- Connects the high-pressure helium pipe to the side of a cold head's valve plate.
- Datum: the plate's vertical side face, at the centre of its 5 mm gas port.
- Plate: aluminium, with M4 threads 12 mm to the left and right of the port, 9.5 mm deep.
- Pipe: 304L, 12.7 mm outside, 2.1 mm wall, coaxial with the port. Its end lies 3 mm from the datum, and the joint must be permanent.
- Overhead: another flange covers everything from 9 mm above the port.
- Pressure: 20 bar in service, 25 bar at relief. A separate stay carries the hose, but up to 9 N m of bending in the vertical plane remains at the pipe's end.
- The joint to the plate is opened for service and must seal anew.
- Needed: 300 a year.

Height is scarce: only 9 mm above the port. A round flange wouldn't fit round two screws, so this is a flat pad, 17 mm high and 34 mm long. It clears the flange above by 0.5 mm.

304L lets the pipe be furnace-brazed in. The pad is milled from flat bar, seal face first. It is 8 mm thick: a 12.8 mm socket takes 5 mm of pipe, and a 12 mm counterbore on the other side, 1.14 mm deep, takes a 9 × 1.5 O-ring. Between them 1.9 mm of metal remains, with a 7 mm port through it.

At 25 bar the gas pushes with 2.5 × 113 = 283 N, so each M4 screw carries about 140 N. The bending, over the pad's 8.5 mm half-height, adds about 530 N to each; in class 70 they yield at 3.9 kN. The screws' 7 mm heads stand 2 mm clear of the pipe. The corners are rounded to 6 mm.

CAD program (build123d, mm):

```python
"""Supply flange, from the brief's datum: Z points straight out from the plate's side face, and X is up as fitted."""

from build123d import *

CLEAR = {3: 3.4, 4: 4.5, 5: 5.5, 6: 6.6}
BRAZE = 0.1
UP = (0, 0, 1)
PIPE_D = 12.7
PIPE_SOCKET = 5
PIPE_PORT = 7
PAD_L, PAD_W, PAD_T, PAD_SCREWS = 34, 17, 8, [(0, 12), (0, -12)]
O_RINGS = {"Inlet": (200, 3), "Base": (64, 2.5), "Case": (73, 2.5), "Glass": (36, 3), "Housing": (56, 2.5), "Cover": (71, 2.5),
           "Spigot": (41, 2.5), "Displacer": (38, 3), "Rod": (10.5, 2), "Plug": (17, 2), "Valve": (11.5, 1.5), "Stem": (3, 1.5),
           "Pipe": (9, 1.5), "Mount": (22.5, 1.5), "Poppet": (19, 2), "Mouth": (13, 1.5)}


def rod(d, start, end, at=((0, 0),), mode=Mode.ADD):
    with Locations(*[(x, y, (start + end) / 2) for x, y in at]):
        Cylinder(d / 2, abs(end - start), mode=mode)


def bore(d, start, end, at=((0, 0),)):
    rod(d, start, end, at, Mode.SUBTRACT)


def drilled(d, depth, mouths, way):
    with Locations(*[Plane(mouth, z_dir=way) for mouth in mouths]):
        Cylinder(d / 2, depth, align=(Align.CENTER, Align.CENTER, Align.MIN), mode=Mode.SUBTRACT)


def recess(name):
    """Diameter and depth of the counterbore for a small face seal."""
    inside, cord = O_RINGS[name]
    return inside + 2 * cord, 0.76 * cord


def pad_outline():
    with BuildSketch(mode=Mode.PRIVATE) as plan:
        RectangleRounded(PAD_W, PAD_L, 6)
    return plan.sketch


with BuildPart() as flange:
    extrude(pad_outline(), PAD_T)
    bore(PIPE_PORT, 0, PAD_T)
    bore(PIPE_D + BRAZE, PAD_T - PIPE_SOCKET, PAD_T)
    drilled(*recess("Pipe"), [(0, 0, 0)], UP)
    bore(CLEAR[4], 0, PAD_T, PAD_SCREWS)

result = flange.part
```
